The rear end of a small air cylinder has to be closed, 1,000 times a year, in a way that lets a technician reach the seals. Take the inner face of the retaining ring as datum, positive into the cylinder: the cap sits in an 11.5 mm recess whose shoulder is at 2.15 mm, with a 10 mm bore beyond. The ring leaves a free circle of about 7 mm inside its eyes, and the host's flat face is at -1.24 mm. The piston stops against the cap at 2 mm, on a hub of 6.5 mm, with a screw head of 4 mm diameter standing 1.6 mm proud of it. Air at 6.9 bar pushes outward with 72 N, from -35 to 80 °C.

With a 2 mm plate and a screw head 1.6 mm high, a blind recess would leave almost no floor. The recess, 4.5 mm across, therefore goes the full 2 mm, and a boss on the outside closes it with 1.1 mm of metal. At 5.9 mm the boss clears the ring's eyes and ends 0.14 mm short of the host.

The rim is 11.44 mm. Its groove, 1.2 mm wide and 0.8 mm below the recess wall, squeezes a 1 mm O-ring by 20%, which suits a seal that doesn't slide. The 2 mm thickness leaves 0.15 mm to the shoulder, so the cap can be pushed in while the ring is fitted; air then holds it out against the ring. The piston's hub lands on the flat around the recess. The load is light, so 6061-T6 is enough. It is turned from bar, the inner face, rim and groove in one chucking, and anodised.

CAD program (build123d, mm):

```python
"""Cap. Origin: on the face that the ring holds."""

from build123d import *

EDGE = 0.2
GLAND_W = 1.2
GLAND_RESTING = 0.8
RECESS_D = 11.5
CAP_D, CAP_T = RECESS_D - 0.06, 2
CAP_ROOT_D = RECESS_D - 2 * GLAND_RESTING
BOSS_D, BOSS_H = 5.9, 1.1
CAP_ROOM_D, CAP_ROOM_DEEP = 4.5, 2  # takes the piston screw's head


def gland(middle):
    """Where an O-ring groove about middle starts and ends."""
    return middle - GLAND_W / 2, middle + GLAND_W / 2


rim, root = CAP_D / 2, CAP_ROOT_D / 2
low, high = gland(CAP_T / 2)
with BuildPart() as cap:
    with BuildSketch(Plane.XZ):
        Polygon((0, -BOSS_H), (BOSS_D / 2, -BOSS_H), (BOSS_D / 2, 0), (rim, 0), (rim, low), (root, low), (root, high), (rim, high),
                (rim, CAP_T - EDGE), (rim - EDGE, CAP_T), (CAP_ROOM_D / 2, CAP_T), (CAP_ROOM_D / 2, CAP_T - CAP_ROOM_DEEP),
                (0, CAP_T - CAP_ROOM_DEEP), align=None)
    revolve(axis=Axis.Z)

result = cap.part
```
